In a rope-driven hand exoskeleton, eight cable sheaths push on one movable piece, and letting it run 30 mm frees the patient. It slides on two 10 mm posts, 12 mm above and below the datum. The sheaths end in hollow M4 adjusting screws at 24.5 mm above and below, 9.5 and 28.5 mm to either side. Four of them can push with 130 N each, all in the same row, and the other four with 5 N each. A 3 mm steel latch lies on its face, pivots at the datum on a 4 mm shoulder screw with an M3 thread, and locks into both posts. The latch's handle reaches 75 mm to one side, centred 4 mm up, and opens by swinging 10° upward. One hand must be able to squeeze it open, and it may swing no further. The plate must not jam under the uneven push. Ten a year, used on a table.

Jamming decides the guides. If the loaded row is 24.5 mm off centre, a guide of length L drags with 2 × 0.15 × 24.5 / L of the push. At 6 mm that exceeds the push and the plate sticks; at 20 mm it is 0.37. So the plate is 6 mm thick, but a stem round the posts is 20 mm long and holds polymer bushes of that length.

Two bars, 10 mm wide, carry the adjusting screws in M4 threads. The outer screw bends its bar at the inner thread with 130 × 19 = 2,470 N mm. On the 6 mm of width left there, that is 69 MPa, modest for 7075-T6.

The upper bar runs on as a horn above the latch's handle, so fingers and thumb squeeze one against the other and the plate takes the reaction. A 2 mm dowel in the horn ends the swing at 10°.

The plate is milled from both faces, with a stepped seat for the latch's shoulder screw.

The part in CadQuery (millimetres):

```python
"""Anchor plate. The latch pivots about the X axis and lies on the face at x = -59, so the brief's datum is (-59, 0, 0); Y runs toward the latch's handle, and Z up."""

import math
import cadquery as cq

PITCH = {1.6: 0.35, 2: 0.4, 2.5: 0.45, 3: 0.5, 4: 0.7, 5: 0.8}
BOND = 0.02
LEAD_IN = 0.3


def turned(u, v, angle):
    """The point (u, v), turned anticlockwise about the origin."""
    c, s = math.cos(math.radians(angle)), math.sin(math.radians(angle))
    return u * c - v * s, u * s + v * c


DOWEL = (2, 6)
LANES = [(k - 1.5) * 19 for k in range(4)]
MODULE = 0.8
TEETH = 20
SCREW_Z = MODULE * TEETH
TENDON_Z = 8.5
SCREW_AXES = [(y, s) for y in LANES for s in (1, -1)]
RELEASE_TRAVEL = 30
LATCH_SWING = 10
POST_Z = 12
POST_D = 10
POST_FOOT = 26
LATCH_T = 3
LATCH_L = 75
LATCH_GRIP_W = 8
LATCH_TIP_Z = 4
ANCHOR_BACK, ANCHOR_T, ANCHOR_BUSH, ANCHOR_BOSS_R, ANCHOR_BAR_W = -POST_FOOT - RELEASE_TRAVEL - LATCH_T, 6, (POST_D, 12, 20), 8, 10
ANCHOR_Z = SCREW_Z + TENDON_Z
LATCH_SCREW = (4, 6, 3, 7)
LATCH_SCREW_SEAT = 1.5
LATCH_STOP = turned(LATCH_L - LATCH_GRIP_W, LATCH_TIP_Z + (LATCH_GRIP_W + DOWEL[0]) / 2, LATCH_SWING)
TENSIONER_THREAD = 4


def anchor_outline():
    """Two bars for the tensioners on a stem; the upper bar runs on as the horn."""
    inner, outer, end, r = ANCHOR_Z - ANCHOR_BAR_W / 2, ANCHOR_Z + ANCHOR_BAR_W / 2, LANES[-1] + ANCHOR_BAR_W / 2, 3.2
    horn = LATCH_STOP[1] - 3
    return [(-end, -outer, 4), (end, -outer, 4), (end, -inner, 4), (ANCHOR_BOSS_R, -inner, r), (ANCHOR_BOSS_R, inner, r), (end, inner, 10), (end + 12, horn, 10), (LATCH_L, horn, 3), (LATCH_L, horn + 7, 3), (end + 12, horn + 7, 10), (end, outer, 10),
            (-end, outer, 4), (-end, inner, 4), (-ANCHOR_BOSS_R, inner, r), (-ANCHOR_BOSS_R, -inner, r), (-end, -inner, 4)]


corners = anchor_outline()
back = cq.Workplane("YZ", origin=(ANCHOR_BACK, 0, 0))

# The plate, with each corner rounded to its own radius
plate = back.polyline([(y, z) for y, z, _ in corners]).close().extrude(-ANCHOR_T)
for y, z, r in corners:
    plate = plate.edges(cq.selectors.NearestToPointSelector((ANCHOR_BACK - ANCHOR_T / 2, y, z))).fillet(r)

# The boss round both bushes
boss = back.slot2D(2 * (POST_Z + ANCHOR_BOSS_R), 2 * ANCHOR_BOSS_R, 90).extrude(-ANCHOR_BUSH[2])
plate = plate.union(boss)

# Bushes, tensioners and the latch's stop
plate = (
    plate
    .pushPoints([(0, s * POST_Z) for s in (-1, 1)])
    .cskHole(ANCHOR_BUSH[1], ANCHOR_BUSH[1] + 2 * LEAD_IN, 90)
    .pushPoints([(y, s * ANCHOR_Z) for y, s in SCREW_AXES])
    .hole(TENSIONER_THREAD)
    .pushPoints([LATCH_STOP])
    .hole(DOWEL[0] + BOND)
)

# The latch's screw: seat, thread and the drilling under the thread
thread, pitch = LATCH_SCREW[2], PITCH[LATCH_SCREW[2]]
thread_depth = LATCH_SCREW_SEAT + LATCH_SCREW[3] + 1
plate = (
    plate
    .pushPoints([(0, 0)]).hole(LATCH_SCREW[0], LATCH_SCREW_SEAT)
    .pushPoints([(0, 0)]).hole(thread, thread_depth)
    .pushPoints([(0, 0)]).hole(thread - pitch, thread_depth + 2 * pitch)
)

result = plate
```
